At the back of a robot's cast foot, one removable panel closes a 116 × 102 mm opening and carries everything that enters the arm. From the opening's centre, x across and y up, the foot has M5 threads at x = ±65.5 and y = −51, 0 and 51, on a milled face about 145 × 122 mm, with a rubber gasket between. The panel holds a heavy connector with an 84 × 34 mm body centred at y = −29 and four M4 screws on 103 × 32, an M5 air fitting at (48, 8), and inside a battery clamp with M4 at (±35.5, 20). It must stay flat when the cable plug is pushed in and pulled out. Dusty hall, IP40; 1,000 a year.

The panel is flat and full of holes, so it is laser cut from S235 sheet, then drilled and tapped in a jig and painted. A casting or a milled plate would add cost and no function.

The thickness is 5 mm. That gives an M4 thread seven turns, so connector, clamp and air fitting screw straight into the panel, with no nuts to hold behind it. It also keeps the sheet stiff between the screws when the plug is pushed.

At 144 × 120 mm it overlaps the opening by 14 mm at the sides and 9 above and below, which gives the gasket its land. Six 5.5 mm holes take the M5 screws. The connector's cut-out is 85 × 35 mm, half a millimetre clear all round.

The part in CadQuery (millimetres):

```python
"""Connector panel."""

import cadquery as cq


def grid(xs, ys):
    return [(x, y) for x in xs for y in ys]


CLEAR = {3: 3.4, 4: 4.5, 5: 5.5, 6: 6.6, 8: 9, 10: 11, 12: 13.5}
PANEL_SPOTS = grid((-65.5, 65.5), (-51, 0, 51))
PANEL_THICK = 5
CONNECTOR_Y, INSERT_HALF = -29, 42  # heavy connector, size 16 B; it lies level and low, so that the shoulder hose swings 40 above its hood
CONNECTOR_HOLES = grid((-16, 16), (-51.5, 51.5))
CONNECTOR_SPOTS = [(along, CONNECTOR_Y + across) for across, along in CONNECTOR_HOLES]
AIR_INLET_AT = (48, 8)
AIR_THREAD = 5
BATTERY_Y = 20
CLAMP_SPOTS = [(0, -35.5), (0, 35.5)]
PANEL_TAPS = CONNECTOR_SPOTS + [(x, BATTERY_Y) for _, x in CLAMP_SPOTS]

connector_cut_out = (
    cq.Workplane("XY")
    .center(0, CONNECTOR_Y)
    .rect(2 * INSERT_HALF + 1, 35)
    .extrude(PANEL_THICK)
    .edges("|Z")
    .fillet(2)
)

panel = (
    cq.Workplane("XY")
    .rect(144, 120)
    .extrude(PANEL_THICK)
    .edges("|Z")
    .fillet(6)
    .cut(connector_cut_out)
)

top = cq.Workplane("XY", origin=(0, 0, PANEL_THICK))
panel = (
    panel
    .cut(top.pushPoints(PANEL_SPOTS).circle(CLEAR[5] / 2).extrude(-PANEL_THICK))
    .cut(top.pushPoints(PANEL_TAPS).circle(4 / 2).extrude(-PANEL_THICK))
    .cut(top.pushPoints([AIR_INLET_AT]).circle(AIR_THREAD / 2).extrude(-PANEL_THICK))
)

result = panel
```
